A quadcopter's 180 g battery is strapped to this deck, along the craft or across it, with straps 16 mm wide and 1.5 mm thick. The deck is screwed with M3 to three posts at (5, ±23) and (-68.8, 0), measured from the craft's centre with x forward; it also holds down the nose pod's ears, which surround the front posts to a radius of 4.8 mm, and must end behind the pod's wall at x 18.7. Circuit boards and their nuts end 2.5 mm below it, full thrust makes the battery press with 16 N, and 300 light decks are wanted a year for outdoor flying.

Sixteen newtons near x -16, carried by posts 73.8 mm apart, bend the deck with up to 240 N mm. The weakest section is at x -24.5, where the strap slots leave some 21 mm of width and the moment is about 200 N mm, so 2 mm sheet sees 200 / (21 x 2² / 6) = 14 MPa. Aluminium 7075-T6 bears that easily, and routing needs no tooling for 300 a year.

The outline tapers from the two front posts to the single tail post and stops at x 18.5, 0.2 mm short of the pod. Eight slots of 18 x 2 mm take the straps. Four lie lengthwise, in pairs 29.6 mm apart, for a pack along the craft. Four lie crosswise and form two pairs 30 mm apart, so a pack laid across can shift by 10 mm to trim the balance. A 2 mm cutter makes each slot at its own width. The thinnest web, ahead of the front slot, is 2 mm.

Two small windows and one at the tail save over 2 g, and the stress beside them stays below 14 MPa.

The part in FreeCAD (millimetres):

```python
"""Top plate."""

import math

import FreeCAD as App
import Part
from FreeCAD import Vector

PLATE_T = 2
M3_CLEAR = 3.2
FRONT_POST = (5, 23)
TAIL_POST = (-68.8, 0)
POSTS = (FRONT_POST, (FRONT_POST[0], -FRONT_POST[1]), TAIL_POST)
TOP_FRONT = 18.5
TOP_OUTLINE = [(-74, 0, 3.7), (-58.5, 15.3, 8), (4.5, 27.2, 20), (TOP_FRONT, 23.5, 8)]
SLOT_L, SLOT_W = 18, 2  # for 16 mm battery straps
CROSS_SLOTS_X = (-24.5, -14.5, 5.5, 15.5)
LONG_SLOTS_X, LONG_SLOT_Y = (-32.5, 0.5), 14.8
TOP_WINDOW = [(-41.5, 4.2, 1.5), (-41.5, 11.5, 1.5), (-28.3, 11.5, 1.2), (-33.5, 4.2, 2)]
TAIL_WINDOW = [(-62.3, 3.2, 2), (-56, 9.7, 3), (-46, 11.6, 1.8)]


def other_side(corners):
    return [(x, -y, r) for x, y, r in reversed(corners)]


def both_sides(half):
    return half + other_side([c for c in half if c[1]])


def rounded(corners):
    """A face through (x, y, radius) corners."""
    points = [Vector(x, y, 0) for x, y, r in corners]
    arcs = []
    for i, (x, y, r) in enumerate(corners):
        corner = points[i]
        back = (points[i - 1] - corner).normalize()
        ahead = (points[(i + 1) % len(points)] - corner).normalize()
        half_angle = back.getAngle(ahead) / 2
        setback = r / math.tan(half_angle)
        middle = corner + (back + ahead).normalize() * (r / math.sin(half_angle) - r)
        arcs.append((corner + back * setback, middle, corner + ahead * setback))
    edges = []
    for i, (start, middle, end) in enumerate(arcs):
        edges.append(Part.LineSegment(arcs[i - 1][2], start).toShape())
        edges.append(Part.Arc(start, middle, end).toShape())
    return Part.Face(Part.Wire(edges))


def slot(x, y, angle=0):
    """A strap slot centred on (x, y)."""
    r = SLOT_W / 2
    end = SLOT_L / 2 - r
    face = Part.Face(Part.Wire([
        Part.LineSegment(Vector(-end, -r, 0), Vector(end, -r, 0)).toShape(),
        Part.Arc(Vector(end, -r, 0), Vector(end + r, 0, 0), Vector(end, r, 0)).toShape(),
        Part.LineSegment(Vector(end, r, 0), Vector(-end, r, 0)).toShape(),
        Part.Arc(Vector(-end, r, 0), Vector(-end - r, 0, 0), Vector(-end, -r, 0)).toShape(),
    ]))
    face.rotate(Vector(0, 0, 0), Vector(0, 0, 1), angle)
    face.translate(Vector(x, y, 0))
    return face


def deck_openings():
    """The plate's strap slots and windows."""
    slots = [slot(x, 0, 90) for x in CROSS_SLOTS_X]
    slots += [slot(x, side * LONG_SLOT_Y) for x in LONG_SLOTS_X for side in (1, -1)]
    return slots + [rounded(TOP_WINDOW), rounded(other_side(TOP_WINDOW)), rounded(both_sides(TAIL_WINDOW))]


plate = rounded(both_sides(TOP_OUTLINE)).extrude(Vector(0, 0, PLATE_T))
for opening in deck_openings():
    plate = plate.cut(opening.extrude(Vector(0, 0, PLATE_T)))
for x, y in POSTS:
    plate = plate.cut(Part.makeCylinder(M3_CLEAR / 2, PLATE_T, Vector(x, y, 0)))

result = plate
Part.show(result)
```
